Two negative terminals sit side by side on a battery box, one for the inverter and one for the link to the next box, and behind the panel they must be joined so that up to 200 A can pass from one to the other. Measured from the midpoint between them, the terminals' flat rear faces, 17 mm across, lie in one plane at 25.25 to each side, and each has an M8 thread; one bolt also holds the lug of the cable from the battery, 20 wide, and both have spring washers 18 across. The box stands indoors at up to 40 °C, and 2,000 are made a year.

Both terminal faces lie in one plane, so a flat bar joins them and needs no bend. I laser cut it from 4 mm ETP copper, tumble it to take off the burrs and tin it, so that the bolted contacts stay bright.

The bar is 25 mm wide. That gives the 20 mm lug and the 18 mm washers a full seat, and a section of 100 mm², or 2 A/mm² at 200 A. Beside a bolt hole 64 mm² remain, or 3.1 A/mm². Between the bolts the bar has 0.0172 × 0.0505 / 100 = 8.7 µΩ and turns about 0.35 W into heat, which needs no cooling.

It is 75.5 mm long, so the copper reaches 12.5 mm past each bolt's centre, as far as it does to the sides. The 9 mm holes give the M8 bolts 0.5 mm of play all round, which takes up small errors in the distance between the terminals. Each terminal face still touches a ring from 9 to 17 mm across, 163 mm².

The model, in OpenSCAD:

```openscad
// Negative bar. Joins a pair of terminals.

$fn = 96;

CLEAR_M8 = 9;  // screw holes
TERMINAL_X = [102, 152.5];
PAIR_PITCH = TERMINAL_X[1] - TERMINAL_X[0];
BAR_W = 25;
BAR_T = 4;
CUT_R = 3;
eps = 0.01;

module cut_sheet(length, width, t) {
    linear_extrude(height = t)
        offset(r = CUT_R)
            square([length - 2 * CUT_R, width - 2 * CUT_R], center = true);
}

module bar() {
    translate([0, 0, -BAR_T])
        difference() {
            cut_sheet(PAIR_PITCH + BAR_W, BAR_W, BAR_T);
            for (x = [-PAIR_PITCH / 2, PAIR_PITCH / 2])
                translate([x, 0, -eps])
                    cylinder(d = CLEAR_M8, h = BAR_T + 2 * eps);
        }
}

bar();
```
